A test rig's base plate bends under its gantry and tilts the post at its front, which makes a delicate free-turning arm run downhill. This part stiffens the plate from below. Positions are y in mm behind the post's axis, on the line x = 0.

- The plate above is aluminium, 95 mm wide and 10 mm thick along its spine, and rests on feet at y = -25 and 715.
- The gantry puts a 7 N m bending moment into it at y = 700.
- With this part fitted, the slope at the post must stay under 0.2 mrad.
- The plate has M6 threads at y = 60, 210, 360, 510, 660 and 730.
- The post's M8 screw comes up from below at y = 0.
- The plate's underside is 50 mm above the bench; leave at least 5 mm free.
- A screw head 13 mm across hangs below the plate at x = 45, y = 700.
- Make two a year.

Alone, the plate has 95 × 10³ / 12 = 7,900 mm⁴, and its slope at the post is ML/6EI = 1.6 mrad. It needs about eight times the stiffness.

A 40 x 40 x 3 mm box tube adds 102,000 mm⁴ even if it only bends beside the plate, and brings the slope to 0.1 mrad. It leaves 10 mm above the bench. This is stock 6063 section, so the work is a saw cut to 780 mm and some drilling.

The screws clamp the upper wall only. Each therefore has a 15 mm hole below it in the lower wall, which passes the 13 mm head of the M8 and the key. Clamping through both walls would squeeze the tube. The open holes and sawn ends are chamfered, since hands lift the rig here, and the tube is powder-coated.

The model, in CadQuery:

```python
"""Keel."""

import cadquery as cq

CLEAR = {2: 2.2, 2.5: 2.7, 3: 3.4, 4: 4.5, 6: 6.6, 8: 9, 12: 13}  # clearance holes by thread
EDGE = 0.5  # chamfer on large pieces
BREAK = 0.3  # on the edges of sawn ends
KEEL, KEEL_WALL, KEEL_R, KEEL_Y = 40, 3, 1, (-35, 745)  # box tube under the plate's spine: it keeps the post plumb
KEEL_SCREWS, KEEL_ACCESS = (60, 210, 360, 510, 660, 730), 15  # M6, and the holes that they go in by
KEEL_HOLES = [(0, CLEAR[8]), *[(y, CLEAR[6]) for y in KEEL_SCREWS]]  # the post's screw goes through it too


def keel_section():
    """Box tube, at the keel's rear end."""
    return (
        cq.Sketch()
        .rect(KEEL, KEEL)
        .vertices()
        .fillet(KEEL_R)
        .reset()
        .rect(KEEL - 2 * KEEL_WALL, KEEL - 2 * KEEL_WALL, mode="s")
    )


keel = (
    cq.Workplane("XZ", origin=(0, KEEL_Y[1], 0))
    .placeSketch(keel_section())
    .extrude(KEEL_Y[1] - KEEL_Y[0])
    .faces("<Y or >Y")
    .edges()
    .chamfer(BREAK)
)
underside = cq.Workplane(cq.Plane(origin=(0, 0, -KEEL / 2), xDir=(1, 0, 0), normal=(0, 0, -1)))
for y, d in KEEL_HOLES:
    keel = (
        keel.copyWorkplane(underside)
        .pushPoints([(0, -y)])
        .hole(d)
        .pushPoints([(0, -y)])
        .cskHole(KEEL_ACCESS, KEEL_ACCESS + 2 * EDGE, 90, depth=KEEL_WALL)
    )

result = keel
```
